A wall printer's trolley runs on a portable track of two parallel rails, built from 1,000 mm sections. This part is one rail of one section. Heights are from its mid-height.

- On top (+30): a rack or flat strip, 15 wide and 1,000 long, with M4 screws 150 and 450 either side of the middle.
- On one side: a guide 15 wide, centred at +15, with M4 screws every 60 mm. It runs on 120 mm over the joint, so neighbouring sections must be in line.
- Underneath (-30): sleepers at uneven places, up to 650 apart, held by brackets with an M6 screw at +15 on the other side.
- At either end of any section: the next section, held by two steel strips 200 long that lie half in each, in the slots at -15 on the guide's side and at +15 on the other; or an end plate with two M8 screws at +15 and -15.
- Load: up to 520 N at mid-span.
- Indoors, dusty, often taken apart.
- 1,500 a year.

Screws are wanted at many places along the length, so a T-slot profile suits: 30 x 60 in 6063, with six slots, sawn to length. At this volume it can have its own section. A 3 mm ledge on one side carries the guide; its top is milled to 7.5 above mid-height, so a 15 mm guide lying on it is centred on the slot at +15.

With about 22 cm⁴, the rail sags by PL³/48EI = 0.2 mm under 520 N over 650 mm, taken as simply supported.

The two screw ports at ±15 do double duty. Their first 13 mm are reamed for 8 mm dowels: 7.98 at one end, where the dowel is pressed in, and 8.02 at the other, where it slides. M8 threads follow, to 33 mm deep, so any section can take an end plate. Anodising protects the surface.

The model, in build123d:

```python
"""Track rail. z runs along it from the middle of its length, y is up from its mid-height, and the ledge is on the -x side."""

from functools import cache
from build123d import *

RAIL_W = 30
RAIL_H = 60
SLOT = 8.2
CORE = 6.8
RAIL_LIP = 2.2
RAIL_SLOT_DEPTH = 9
GUIDE_15 = dict(w=15, h=15, waist=11, pitch=60, screw=4, head=7.5, sink=5.3, top=28, gap=4.3, block_w=34, block_l=61.4, grid=26, deep=5)
SECTION = 1000
DOWEL_DEPTH = 13
DOWEL_SEATS = {1: 7.98, -1: 8.02}
RAIL_THREAD = DOWEL_DEPTH + 20
LEDGE, LEDGE_TOP = 3, (RAIL_W - GUIDE_15["w"]) / 2  # the milled shoulder that the track guides lie on
Z = Vector(0, 0, 1)
CUT, BOTH = Mode.SUBTRACT, (-1, 1)


def on(at, way=Z, x=None):
    """A place whose z axis points along way."""
    return Plane(origin=at, z_dir=way, x_dir=x).location


@cache
def turned(*points):
    """The solid of revolution about z of an outline of (radius, z) points."""
    with BuildPart() as part:
        with BuildSketch(Plane.XZ):
            with BuildLine():
                Polyline(*points, close=True)
            make_face()
        revolve(axis=Axis.Z)
    return part.part


def t_slot(lip, depth, width, upright):
    """Slot 8, with its mouth on y = 0."""
    half = [(SLOT / 2, 1), (SLOT / 2, -lip), (width / 2, -lip), (width / 2, -lip - upright), (width / 2 - depth + lip + upright, -depth)]
    return Face(Wire.make_polygon([(-x, y) for x, y in half] + half[::-1]))


@cache
def rail_section():
    slot = t_slot(RAIL_LIP, RAIL_SLOT_DEPTH, 16.5, 3)
    void = [(4.4, -9), (8.4, -5), (13, -5), (13, 5), (8.4, 5), (4.4, 9)]
    mouths = [Location((0, s * RAIL_H / 2), 90 - 90 * s) for s in BOTH] + [Location((s * RAIL_W / 2, k * RAIL_W / 2), -90 * s) for s in BOTH for k in BOTH]
    with BuildSketch() as section:
        RectangleRounded(RAIL_W, RAIL_H, 1.5)
        with Locations(*mouths):
            add(slot, mode=CUT)
        Polygon(*void, *[(-x, -y) for x, y in void], align=None, mode=CUT)
        with GridLocations(1, RAIL_W, 1, 2):
            Circle(CORE / 2, mode=CUT)
        with GridLocations(23.3, 53.3, 2, 2):
            Rectangle(3.4, 3.4, mode=CUT)
    return section.sketch


def track_section(stock=0):
    """The 30 x 60 profile with a ledge for the guide; stock is what the mill takes off the ledge."""
    with BuildSketch() as section:
        add(rail_section())
        with Locations((-RAIL_W / 2, LEDGE_TOP - LEDGE)):
            Rectangle(LEDGE, LEDGE + stock, align=(Align.MAX, Align.MIN))
    return section.sketch


@cache
def make_track_rail():
    with BuildPart() as rail:
        extrude(track_section(), SECTION / 2, both=True)
        for s, seat in DOWEL_SEATS.items():  # the dowels' seats, and behind them M8 threads, so that any section can take the end plates
            with Locations(*[on((0, k * RAIL_W / 2, s * SECTION / 2), Z * -s) for k in BOTH]):
                add(turned((0, 0), (seat / 2, 0), (seat / 2, DOWEL_DEPTH), (4, DOWEL_DEPTH), (4, RAIL_THREAD), (0, RAIL_THREAD)), mode=CUT)
    return rail.part


result = make_track_rail()
```
